A toy tank's sloping nose needs a dark panel with a sunk field, louvres and two small dummy lamps. Nobody removes it after assembly.

Positions are in mm: x forward, z up from the floor, y from the middle plane.

- Bed, centre: a spine 29.2 wide, flat at z 83.8 to x 45.5, then falling straight to x 61, z 72.6.
- Bed, sides: a deck 53 wide, flat at z 81 to x 45.5, then falling to x 71, z 66.2.
- Fixing points on the centre line: round cups 5.9 across, with floors at z 78.8 (x 38) and z 72.4 (x 54). Each floor is 1.5 thick with a 4.6 hole, reachable from below.
- A child may pull on it with 90 N.
- Indoor use, 100,000 a year.

The underside has to follow two slopes at once, so the panel is an ABS injection moulding cut to the bed's own surface, with the mould halves parting on that slope. The skin is 1.2 mm.

Since nobody takes it off, it has no screws. Two 5.4 bosses stand in the cups, and from each a hollow stud, 4.4 outside and 2.6 inside, passes through the hole. A hot tip melts the end into a head 6.6 across and 1 thick, which cannot pass the 4.6 hole. Pulled midway between them with 90 N, the two studs see 90 / (2 × 9.9) = 4.5 MPa. Pulled by one long side, the panel pries on the other, which doubles the load to 180 N; even if one stud took it all, that is 180 / 9.9 = 18 MPa, under half of the 40 or so at which ABS yields. Being hollow, they also leave less plastic behind the visible face to sink it.

The field and three louvres are only 0.25 deep, so most of the skin remains behind them. The two lamps are low blocks joined to the panel's front end. That joint alone is too weak for a child's pull: each lamp would hang on the panel's corner by 8 mm of skin and one wall 3 high, a section modulus of about 3.5 mm³, and 90 N on the lamp acts about 5 mm away, so the joint would see roughly 90 × 5 / 3.5 = 130 MPa, three times what ABS bears. So each lamp has a boss and stud of its own at x 66, y ±14.3; that stud sees 90 / 9.9 = 9 MPa in a straight pull, and 180 / 9.9 = 18 MPa if the lamp is pulled by one edge and pries on the other, still under half of ABS's 40. The lamps are low, so these bores end at z 71, which leaves 1.5 under the visible face. The hull's designer is asked for two more cups in the deck at those places, 5.9 across like the others, with floors at z 66, 1.5 thick with a 4.6 hole that a hot tip can reach from below.

The part in CadQuery (millimetres):

```python
"""Front insert as fitted, with its studs staked. The moulding has them straight: staked = False."""

import math
import cadquery as cq

WALL = 1.5
DRAFT = 1.2
CORE_DRAFT = 0.6
SKIN = 1.2  # the faceted and curved outer walls
LEAN = math.tan(math.radians(DRAFT))
LEAD_IN = 0.3
SCREW_L = 8
BOSS_D = 5.4
PILOT_DEEP = SCREW_L - WALL + 0.8
STUD_D, STUD_BORE, STUD_HEAD, STUD_HEAD_H = 4.4, 2.6, 6.6, 1  # hollow studs that are heat staked
HULL_LOW, BLOCK_BASE = 55, 30
HULL_CENTRE = {
    "front deck": ([(-10.8, 81), (45.5, 81), (71, 66.2)], 26.5, 1.5),
    "front spine": ([(8, 83.8), (45.5, 83.8), (61, 72.6)], 14.6, 1),
}
PEDESTAL_TOP = 92
INSERT_STUDS = [(38, 0, 78.8), (54, 0, 72.4)]
INSERT_Y, INSERT_TOP = 11.4, [(30.2, 84.9), (32.3, 87.5), (39, 87.9), (46.2, 86), (47.4, 87.4), (50.4, 86), (61.2, 76.2), (62, 74.4), (65, 73.5)]
INSERT_FIELD_Y, INSERT_FIELD_DEEP, INSERT_LOUVRES = 8.4, 0.25, (0.15, 0.4, 0.65)  # louvres: how far down the slope each starts
INSERT_LAMP, INSERT_LAMP_Y = [(61.5, 73.2), (70.3, 72.2)], (7, 21.6)
INSERT_LAMP_STUDS = [(66, 14.3, 66), (66, -14.3, 66)]  # one for each lamp, in its own cup in the deck
INSERT_LAMP_BORE, INSERT_LAMP_BOSS = 71, 72  # heights where the lamps' bores and bosses end, the bosses within the skin


def inset(outline, by):
    """The outline with every edge moved inward."""
    p, n = [complex(*q) for q in outline], len(outline)
    way = lambda i, j: (p[j % n] - p[i % n]) / abs(p[j % n] - p[i % n])
    inward = 1j if sum((p[i - 1].conjugate() * p[i]).imag for i in range(n)) > 0 else -1j
    moved = []
    for i in range(n):
        before, after = way(i - 1, i), way(i, i + 1)
        spot = p[i] + by * inward * (before + after) / (1 + (before.conjugate() * after).real)
        moved.append((spot.real, spot.imag))
    return moved


def turned(profile, x=0, y=0):
    """A half section (radius, height) revolved about an upright axis."""
    return cq.Workplane("XZ").polyline(profile).close().revolve(360, (0, 0, 0), (0, 1, 0)).translate((x, y, 0))


def post(x, y, d, tip, root, draft=CORE_DRAFT):
    """A round post or pocket, d across at its tip and wider by the draft at its root."""
    return turned([(0, tip), (d / 2, tip), (d / 2 + abs(root - tip) * math.tan(math.radians(draft)), root), (0, root)], x, y)


def stud(x, y, seat, staked):
    """It hangs from a boss through the deck; a hot tip melts its end down to a head of the same volume."""
    r, hole, head, low = STUD_D / 2, STUD_BORE / 2, STUD_HEAD / 2, seat - WALL
    tip = low - STUD_HEAD_H * (head ** 2 - hole ** 2) / (r ** 2 - hole ** 2)
    end = [(r, low), (head, low), (head, low - STUD_HEAD_H), (hole, low - STUD_HEAD_H)] if staked else [
        (r - 0.05, tip + LEAD_IN), (r - LEAD_IN, tip), (hole + 0.05, tip)]
    return turned([(hole, seat), (r, seat), *end], x, y)


def block(top, y0, y1, bevel, wall=0):
    """One faceted block of the body under its top line, with bevels along both sides; with a wall, the room inside it."""
    (x0, z0), (x1, z1), high = top[0], top[-1], max(q[1] for q in top)
    profile = inset([(x0 - (z0 - BLOCK_BASE) * LEAN, BLOCK_BASE), *top, (x1 + (z1 - BLOCK_BASE) * LEAN, BLOCK_BASE)], wall)
    bevel = max(bevel - 0.6 * wall, 0.3)
    edge = inset(profile, bevel)
    low, far = y0 + wall, y1 - wall
    wires = []
    for at, outline, way in ((low, edge, -1), (low + bevel, profile, -1), (far - bevel, profile, 1), (far, edge, 1)):
        wire = cq.Wire.makePolygon([cq.Vector(x, at, z) for x, z in outline], close=True)
        wires.append(wire.rotate(cq.Vector(0, at, high), cq.Vector(1, at, high), way * DRAFT))
    return cq.Workplane(obj=cq.Solid.makeLoft(wires, True))


def insert_bed():
    """The part of the hull that the front insert lies on."""
    top, y, bevel = HULL_CENTRE["front deck"]
    spine, spine_y, spine_bevel = HULL_CENTRE["front spine"]
    return block(top, -y, y, bevel).union(block(spine, -spine_y, spine_y, spine_bevel))


staked = True

y0, y1 = INSERT_LAMP_Y
along = lambda k, share: tuple(a + share * (b - a) for a, b in zip(INSERT_TOP[k], INSERT_TOP[k + 1]))
fields = [[along(1, 0.15), INSERT_TOP[2], along(2, 0.85)], *[[along(5, share), along(5, share + 0.17)] for share in INSERT_LOUVRES]]

panel = block(INSERT_TOP, -INSERT_Y, INSERT_Y, 0.8)
for a, b in ((y0, y1), (-y1, -y0)):
    panel = panel.union(block(INSERT_LAMP, a, b, 0.6))
panel = panel.cut(block(INSERT_TOP, -INSERT_Y, INSERT_Y, 0.8, SKIN))
for a, b in ((y0, y1), (-y1, -y0)):
    panel = panel.cut(block(INSERT_LAMP, a, b, 0.6, SKIN))
panel = panel.cut(insert_bed()).cut(cq.Workplane("XY").box(80, 60, HULL_LOW, centered=(False, True, False)))

for x, y, seat in INSERT_STUDS:
    boss = post(x, y, BOSS_D, seat, PEDESTAL_TOP).intersect(block(INSERT_TOP, -INSERT_Y, INSERT_Y, 0.8))
    panel = (
        panel.union(boss)
        .cut(post(x, y, STUD_BORE, seat, seat + PILOT_DEEP, -CORE_DRAFT))
        .union(stud(x, y, seat, staked))
    )
for x, y, seat in INSERT_LAMP_STUDS:
    panel = (
        panel.union(post(x, y, BOSS_D, seat, INSERT_LAMP_BOSS))
        .cut(post(x, y, STUD_BORE, seat, INSERT_LAMP_BORE, -CORE_DRAFT))
        .union(stud(x, y, seat, staked))
    )
for line in fields:
    outline = [*[(x, z - INSERT_FIELD_DEEP) for x, z in line], (line[-1][0], PEDESTAL_TOP), (line[0][0], PEDESTAL_TOP)]
    panel = panel.cut(cq.Workplane("XZ").polyline(outline).close().extrude(INSERT_FIELD_Y, both=True))

result = panel
```
